Rotor shaft of a 150 W servo motor, up to 5,000 rpm. All positions are in mm behind the mounting face.
- Output: plain 8 h6, from −42 to the face. Loads: 68 N radial at −21, 58 N axial, 1.43 N m.
- Front bearing 8 × 19 × 6, at 1 to 7; its inner ring is 11.5 across the rim.
- Rotor parts with 9 mm bores, fitted from the rear: a ring at 15.5 to 17.5, a sleeve to 62.5, a second ring to 64.5. The first ring and the sleeve are pressed on, the rest is bonded.
- Rear bearing 6 × 15 × 5, at 74.2 to 79.2; inner ring 8.9 across the rim.
- A 7 mm hole surrounds the shaft behind that bearing.
- Encoder hub: bore 5, from 88.2 to 95, located lengthwise to set an optical gap; M2.5 set screw at 92.5.
- 20,000 a year.

Everything on this shaft must run true to the two bearings, so it is turned, hardened, and ground between its own centres. C45 suits that, and it is strong enough: the 68 N load gives 37 MPa at the weakest loaded section, the 7.7 mm undercut at the rear end of the front bearing's seat.

Behind the collar the diameters step down toward the rear, so every rotor part slides on from that end. The collar, 10.5 mm across, stops the front bearing and the first ring. It stays below the 11.5 mm rim, so it touches only the inner ring. The 8 mm neck does the same at the rear bearing.

The 9 mm seat is 0.02 mm oversize only up to 25.5, which gives the sleeve 8 mm of press fit. A press over all 45 mm would need several times the force. Beyond that it is 0.02 mm under, for adhesive.

A shoulder at 88.2 sets the encoder hub's height. The tail has a flat 0.5 mm deep for the set screw. Undercuts 0.9 mm wide let the wheel reach each locating shoulder.

The model, in FreeCAD:

```python
"""Shaft."""

import math
import FreeCAD as App
import Part
from FreeCAD import Vector

LEAD_IN = 0.3
SLIP = 0.02  # play of spigots and slip fits, off the shaft
TIGHT = 0.02  # interference of press fits, on the shaft
FRONT_BORE = 8
FRONT_W = 6
REAR_BORE = 6
REAR_W = 5
FRONT_BEARING_Z = 1
REAR_BEARING_Z = 74.2
STACK_Z = 17.5
STACK_L = 45
SHAFT_D, SHAFT_OUT, SHAFT_END_Z = 8, 42, 95
COLLAR_D, YOKE_SEAT_D, NECK_D, TAIL_D = 10.5, 9, 8, 5
UNDERCUT_W, UNDERCUT_DEPTH, CENTRE_D = 0.9, 0.15, 2
FLAT_L, FLAT_DEPTH = 4.5, 0.5
PRESS_LAND = 8  # of the yoke's seat: 3.7 kN to press on, 8 N m at the least interference; the rest is a bonded slip fit
BALANCE_T = 2
COLLAR_Z, NECK_Z = STACK_Z - BALANCE_T, STACK_Z + STACK_L + BALANCE_T + 1
SENSOR_BOARD_Z = 86.1
SENSOR_BOARD_T = 0.8
DETECTOR_H = 1.8
OPTICAL_GAP = 0.5
HUB_FLANGE_T = 1
HUB_Z = SENSOR_BOARD_Z + SENSOR_BOARD_T + DETECTOR_H + OPTICAL_GAP - HUB_FLANGE_T
TAIL_Z = HUB_Z  # the hub stands on this shoulder of the shaft


def tan(angle):
    return math.tan(math.radians(angle))


def half_section(points):
    """What a lathe turns: (radius, z) corners, to be revolved about Z."""
    corners = [Vector(r, 0, z) for r, z in points]
    return Part.Face(Part.makePolygon(corners + corners[:1]))


SHAFT_STEPS = [
    (SHAFT_D - SLIP / 4, -SHAFT_OUT, FRONT_BEARING_Z - 1),
    (FRONT_BORE + SLIP / 4, FRONT_BEARING_Z - 1, FRONT_BEARING_Z + FRONT_W),  # k5
    (COLLAR_D, FRONT_BEARING_Z + FRONT_W, COLLAR_Z),
    (YOKE_SEAT_D + TIGHT, COLLAR_Z, STACK_Z + PRESS_LAND),
    (YOKE_SEAT_D - SLIP, STACK_Z + PRESS_LAND, NECK_Z),
    (NECK_D, NECK_Z, REAR_BEARING_Z),
    (REAR_BORE + SLIP / 4, REAR_BEARING_Z, REAR_BEARING_Z + REAR_W + 1),  # k5
    (REAR_BORE - SLIP, REAR_BEARING_Z + REAR_W + 1, TAIL_Z),
    (TAIL_D - SLIP / 2, TAIL_Z, SHAFT_END_Z),  # g5
]
UNDERCUTS = [(FRONT_BORE, FRONT_BEARING_Z + FRONT_W - UNDERCUT_W), (YOKE_SEAT_D, COLLAR_Z), (REAR_BORE, REAR_BEARING_Z), (TAIL_D, TAIL_Z)]

section = half_section([(0, -SHAFT_OUT), *[(d / 2, z) for d, *ends in SHAFT_STEPS for z in ends], (0, SHAFT_END_Z)])
shaft = section.revolve(Vector(0, 0, 0), Vector(0, 0, 1), 360)
rims = [e for e in shaft.Edges if isinstance(e.Curve, Part.Circle)]
levels = [[e for e in rims if abs(e.CenterOfMass.z - z) < 0.01] for z in (-SHAFT_OUT, NECK_Z, SHAFT_END_Z)]
shaft = shaft.makeChamfer(LEAD_IN, [max(level, key=lambda e: e.Curve.Radius) for level in levels])

for d, z in UNDERCUTS:  # run-outs for the grinding wheel
    groove = half_section([(d / 2 - UNDERCUT_DEPTH, z), (d, z), (d, z + UNDERCUT_W), (d / 2 - UNDERCUT_DEPTH, z + UNDERCUT_W)])
    shaft = shaft.cut(groove.revolve(Vector(0, 0, 0), Vector(0, 0, 1), 360))

for z, way in ((-SHAFT_OUT, 1), (SHAFT_END_Z, -1)):  # centres
    shaft = shaft.cut(Part.makeCone(CENTRE_D / 2, 0, CENTRE_D / 2 / tan(30), Vector(0, 0, z), Vector(0, 0, way)))

# flat for the hub's set screw
flat = Part.makeBox(TAIL_D, TAIL_D, FLAT_L, Vector(-TAIL_D / 2, TAIL_D / 2 - FLAT_DEPTH, SHAFT_END_Z - FLAT_L))
shaft = shaft.cut(flat)

result = shaft.removeSplitter()
Part.show(result)
```
